Each track of our 10 t crawler is driven by a bought final drive that has to be held in the hull's side wall, which is plain steel plate 12.7 mm thick. Design what carries it; the wall can be cut to suit.

Datum: the drive's axis and the wall's outer face. The drive's flange must land 12 mm outboard of that face. The flange is 330 mm across and 22 mm thick, with twelve 17.5 mm holes on a 290 mm circle, the first 15° off the horizontal, for M16 x 50 bolts. Behind it a pilot of 239.92 mm passes inboard.

Peak torque is 13 kNm. The track also pulls with 50 kN, 248 mm outboard of the flange's seat. Mud and water outside. 24 a year.

A 12.7 mm wall gives an M16 bolt less than one diameter of thread, so the drive needs a thick ring let into the wall and welded.

The bolts reach 50 - 22 = 28 mm past the flange, and that sets the ring's finished thickness at 30 mm, tapped right through. With its face 12 mm outboard, the ring also stands about 5 mm proud inside, which leaves an edge to weld on both sides.

The finished bore is 240 mm, 0.08 mm over the pilot. The outside is 350 mm: that leaves 22 mm of steel outside the threads and carries the weld beyond the flange's rim.

Torque puts 13 / 0.145 / 12 = 7.5 kN on each bolt and the track's pull 50 / 12 = 4.2 kN, at worst 11.7 kN together. The overhung pull of 12.4 kNm adds at most 4 x 12.4 / (12 x 0.29) = 14 kN of tension. The bolts must be class 10.9: tightened to 110 kN, each still holds 0.15 x (110 - 14) = 14.4 kN by friction between bare faces. Class 8.8, at about 78 kN, would hold only 9.6 kN.

S355 welds readily to the wall. The ring is turned from a sawn slug, since bore and face must be true, and its edges are chamfered 1 mm.

Turned straight to its finished sizes, it may not take the pilot once it is welded: the weld can shrink and warp it by some tenths of a millimetre, and the pilot has only 0.08 mm. So it is turned with a 238 mm bore and 31 mm thick, the extra 1 mm on the drive's side, and welded in with that face 13 mm outboard of the wall's. A portable boring machine then bores it to 240 mm in the hull, faces it back to 12 mm outboard, which leaves it 30 mm thick, and chamfers the cut edges 1 mm again. The model shows the ring as turned, before these cuts.

The model, in build123d:

```python
"""Drive seat, as turned for welding in. The origin is on the drive's axis, in the finished face that takes the flange, 12 mm outboard of the wall's outer face; z points outboard."""

import math
from build123d import *

def polar(radius, angle, centre=(0, 0)):
    return (centre[0] + radius * math.cos(math.radians(angle)), centre[1] + radius * math.sin(math.radians(angle)))


def bolt_circle(diameter, count, centre=(0, 0), start=0):
    return [polar(diameter / 2, start + 360 * k / count, centre) for k in range(count)]


DRIVE_PILOT = 240
DRIVE_SEAT_D = 350
DRIVE_SEAT_T = 30
FINISH_CUT = 1  # left in the bore, all round, and on the drive's side, to be cut off in the hull after welding; 0 shows the finished ring
TURNED_FACE = Plane.XY.offset(FINISH_CUT)
DRIVE_BOLTS = bolt_circle(290, 12, start=15)


def circles(d, spots=((0, 0),), on=Plane.XY, bore=0):
    with BuildSketch(on) as sketch:
        with Locations(*spots):
            Circle(d / 2)
            if bore:
                Circle(bore / 2, mode=Mode.SUBTRACT)
    return sketch.sketch


def drill(d, spots, depth, on=Plane.XY):
    extrude(circles(d, spots, on), amount=depth, mode=Mode.SUBTRACT)


with BuildPart() as piece:
    extrude(circles(DRIVE_SEAT_D, on=TURNED_FACE, bore=DRIVE_PILOT - 2 * FINISH_CUT), amount=-DRIVE_SEAT_T - FINISH_CUT)
    chamfer(piece.edges().filter_by(GeomType.CIRCLE), 1)
    drill(16, DRIVE_BOLTS, -DRIVE_SEAT_T - FINISH_CUT, TURNED_FACE)

result = piece.part
```
